Each boot of a toy robot rolls on two driven wheels that share this axle; 200,000 are needed a year. Measured from the outer face of the inner wheel, the wheels fill 0 to 7 mm and 35.5 to 42.5 mm, with bores of 2.45 mm. A gear with a 2.95 mm bore, which opens to 3.35 mm at its face toward the inner wheel, sits from 11.5 to 15.5 mm and must keep its place, since it has only 0.12 mm of play on each side. Greased plastic bearings lie at 7.5 to 11.4 mm (bore 3.18 to 3.26 mm) and 16.6 to 24.9 mm (bore 3.2 mm, opening to 3.35 mm at the outer end). The gear goes on from the inner end before the axle enters its housing. The boot's walls stand at -0.8 and 43.3 mm. The axle turns at 174 rpm with up to 0.1 N m, and a child leaning on the robot can put 30 N on one wheel.

A 3 mm shaft suits the bearings. The outer wheel's middle lies 19.4 mm beyond the narrow part of its bearing, so 30 N gives up to 580 N mm and, on 2.65 mm³, about 220 MPa. Cold-headed bolt steel carries that.

Every part finds its place on a step, without gauges. Both ends are reduced to 2.5 mm, and the wheels are pressed up to those shoulders at 7 and 35.5 mm. The gear slides freely over the thin inner end and stops on a collar, 4.2 mm across and 1 mm long.

Those steps are within reach of heading, which wastes no steel and is quick at this number. Extruding 3 mm down to 2.5 mm takes off 31% of the section, and the collar needs only 2 mm of wire. The seats of wheels and gear are knurled to carry the torque. The axle is 42 mm long, 0.25 mm short of each wheel's outer face, with 0.3 mm chamfers to start the wheels' presses. The gear's press starts only at the 7 mm shoulder, whose edge is square and would shave the 2.95 mm bore. With the bore's 3.35 mm mouth toward the inner wheel, the mouth would be no help, as it would come last. So the gear is pressed on turned round, with its mouth leading, and its designer is asked to show it so: this clears the edge even when the gear hangs 0.15 mm off centre on the 2.65 mm knurl. Its straight teeth run either way round, the wheel keeps its whole step, and the collar still reaches 0.42 mm beyond the mouth all round to stop the gear.

CAD program (FreeCAD, mm):

```python
"""Axle. The gear passes freely over the knurl of the inner end, and stops on the collar; the wheels stop on the shoulders.
The gear is pressed on with the wide mouth of its bore leading, toward the collar, as the inner shoulder's edge is square.
z = 0 is the axle's inner end, 0.25 mm inside the inner wheel's outer face; z runs toward the outer wheel.
The knurls are drawn plain; they stand 0.15 mm higher in diameter."""

import FreeCAD as App
import Part
from FreeCAD import Vector

WHEEL_WIDTH = 7
WHEEL_X = (35.5, 71)
AXLE = (3, 42)
WHEEL_SEAT_D, AXLE_COLLAR = 2.5, (4.2, 1)  # the knurled ends; the diameter and length of the collar that the gear is pressed up to
DRIVE_X = 59
AXLE_X = 35.75
WHEEL_FACE = 2
PINION_FACE = 5
GEAR_FACE = 4
GEAR_HUB = 2.5
GEAR_PLAY = 0.12
GEAR_STEP = 2.4


def turned(profile):
    """A profile of (radius, level), revolved about the z axis."""
    tips = [(0, profile[0][1]), *profile, (0, profile[-1][1])]
    points = [Vector(radius, 0, level) for radius, level in tips]
    face = Part.Face(Part.makePolygon(points + points[:1]))
    return face.revolve(Vector(0, 0, 0), Vector(0, 0, 1), 360)


def shaft_profile(*lengths, lead=0.3):
    """A headed shaft, from (diameter, z where it ends); it starts at z = 0, and both ends are chamfered."""
    (first, _), (last, end) = lengths[0], lengths[-1]
    corners = [(diameter / 2, z) for (diameter, top), (_, bottom) in zip(lengths, ((0, 0), *lengths)) for z in (bottom, top)]
    return [(first / 2 - lead, 0), (first / 2, lead), *corners[1:-1], (last / 2, end - lead), (last / 2 - lead, end)]


FIRST_WHEEL_Z = -GEAR_HUB - GEAR_PLAY
AXLE_GEAR_Z = FIRST_WHEEL_Z - GEAR_STEP - WHEEL_FACE - PINION_FACE
AXLE_STOPS = tuple(x - AXLE_X for x in (WHEEL_X[0] + WHEEL_WIDTH, DRIVE_X + AXLE_GEAR_Z + GEAR_FACE, WHEEL_X[1]))  # inner wheel, gear, outer wheel
AXLE_PROFILE = shaft_profile((WHEEL_SEAT_D, AXLE_STOPS[0]), (AXLE[0], AXLE_STOPS[1]), (AXLE_COLLAR[0], AXLE_STOPS[1] + AXLE_COLLAR[1]), (AXLE[0], AXLE_STOPS[2]),
                             (WHEEL_SEAT_D, AXLE[1]))

result = turned(AXLE_PROFILE)
Part.show(result)
```
